We need the toothed bar that turns a knob's rotation into a 55 mm push. Datum: the push axis, and the pinion's axis 12.35 mm above it.

The pinion has 20 teeth, module 0.8, 20°, with 0.15 mm added to its centre distance. A push rod with an M3 stud 6 mm long screws into the bar's front end on the push axis. Its shoulder sits 31.4 mm ahead of the pinion at rest.

A channel 6.16 mm wide guides the bar, its floor 3.58 mm below the push axis. A 3 mm dowel in the channel's far wall lies directly under the pinion, 0.5 mm below the push axis, with its tip 1.5 mm from the middle plane. It must stop the bar at both ends of travel.

Over the full stroke, stay within 63 mm behind the pinion and 88 mm ahead. Working load is 200 N; a forced knob gives 375 N. Make 25 a year.

Stroke and room set the length: 37 teeth at 2.513 mm pitch make 93 mm, and teeth remain behind the pinion at full feed. The section is 6 mm wide and 8.5 mm high, which leaves 0.08 mm to each wall of the channel and below.

C45 bar is milled, then the teeth are cut. At 375 N a tooth root sees about 375 / (6 x 0.8 x 0.48) = 163 MPa, so no hardening is needed.

The far flank has a groove 3.3 mm wide and 1.8 mm deep. It is 58 mm long, the stroke plus the dowel's diameter, so its ends are the stops. The dowel reaches 1.5 mm into it: 375 / (3 x 1.5) = 83 MPa. The front end is tapped M3 for 7.5 mm, deeper than the stud. A fine scribed line crosses the near flank close to the rear end.

The part in FreeCAD (millimetres):

```python
"""Rack. Along x from its rear end; the rod's axis is z = 0."""

import math
import FreeCAD as App
import Part
from FreeCAD import Vector

M3 = 3
MODULE = 0.8
PRESSURE_ANGLE = 20
BACKLASH = 0.05  # taken off each tooth
PITCH = math.pi * MODULE
RACK_X, RACK_TEETH = 4, 37
RACK_L = RACK_TEETH * PITCH
RACK_W = 6
RACK_Z = (-3.5, 5)
RACK_PITCH_Z = RACK_Z[1] - MODULE
SCRIBE_X, SCRIBE_DEEP = 1.5, 0.2  # the line across its near flank
FEED = 55
RACK_THREAD_L, RACK_DRILL_L = 7.5, 10
KNOB_X = RACK_X + 24.5 * PITCH
STOP_PIN_D = 3
STOP_PIN_Z = -0.5
STOP_GROOVE_W = 3.3
STOP_GROOVE_DEEP = 1.8
STOP_GROOVE_X, STOP_GROOVE_L = KNOB_X - RACK_X - FEED / 2, FEED + STOP_PIN_D


def prism(points, way):
    """A closed polygon, extruded."""
    return Part.Face(Part.makePolygon(points + points[:1])).extrude(way)


def barrel(d, start, end):
    """A cylinder from one point to another."""
    way = Vector(*end) - Vector(*start)
    return Part.makeCylinder(d / 2, way.Length, Vector(*start), way)


def slot(x, y, z, length, width, way):
    """A slot along x, centred on a point and extruded."""
    r = width / 2
    a, b = x - length / 2 + r, x + length / 2 - r
    edges = [
        Part.LineSegment(Vector(a, y, z - r), Vector(b, y, z - r)).toShape(),
        Part.Arc(Vector(b, y, z - r), Vector(b + r, y, z), Vector(b, y, z + r)).toShape(),
        Part.LineSegment(Vector(b, y, z + r), Vector(a, y, z + r)).toShape(),
        Part.Arc(Vector(a, y, z + r), Vector(a - r, y, z), Vector(a, y, z - r)).toShape(),
    ]
    return Part.Face(Part.Wire(edges)).extrude(way)


slope, half_gap = math.tan(math.radians(PRESSURE_ANGLE)), PITCH / 4 + BACKLASH / 2
floor, mouth = half_gap - 1.25 * MODULE * slope, half_gap + MODULE * slope
root_z = RACK_PITCH_Z - 1.25 * MODULE

# the toothed profile, from the rear end forward
profile = [(0, RACK_Z[0]), (0, root_z)]
for k in range(RACK_TEETH):
    rear, front = k * PITCH, (k + 1) * PITCH
    profile += [
        (rear + floor, root_z),
        (rear + mouth, RACK_Z[1]),
        (front - mouth, RACK_Z[1]),
        (front - floor, root_z),
    ]
profile += [(RACK_L, root_z), (RACK_L, RACK_Z[0])]
rack = prism([Vector(x, -RACK_W / 2, z) for x, z in profile], Vector(0, RACK_W, 0))

rack = rack.cut(slot(STOP_GROOVE_X, RACK_W / 2, STOP_PIN_Z, STOP_GROOVE_L, STOP_GROOVE_W,
                     Vector(0, -STOP_GROOVE_DEEP, 0)))

scribe = [
    Vector(SCRIBE_X + SCRIBE_DEEP, -RACK_W / 2, RACK_Z[0]),
    Vector(SCRIBE_X, -RACK_W / 2 + SCRIBE_DEEP, RACK_Z[0]),
    Vector(SCRIBE_X - SCRIBE_DEEP, -RACK_W / 2, RACK_Z[0]),
    Vector(SCRIBE_X, -RACK_W / 2 - SCRIBE_DEEP, RACK_Z[0]),
]
rack = rack.cut(prism(scribe, Vector(0, 0, RACK_Z[1] - RACK_Z[0])))

rack = rack.cut(barrel(M3, (RACK_L, 0, 0), (RACK_L - RACK_THREAD_L, 0, 0)))
rack = rack.cut(barrel(M3 - 0.5, (RACK_L, 0, 0), (RACK_L - RACK_DRILL_L, 0, 0)))

result = rack
Part.show(result)
```
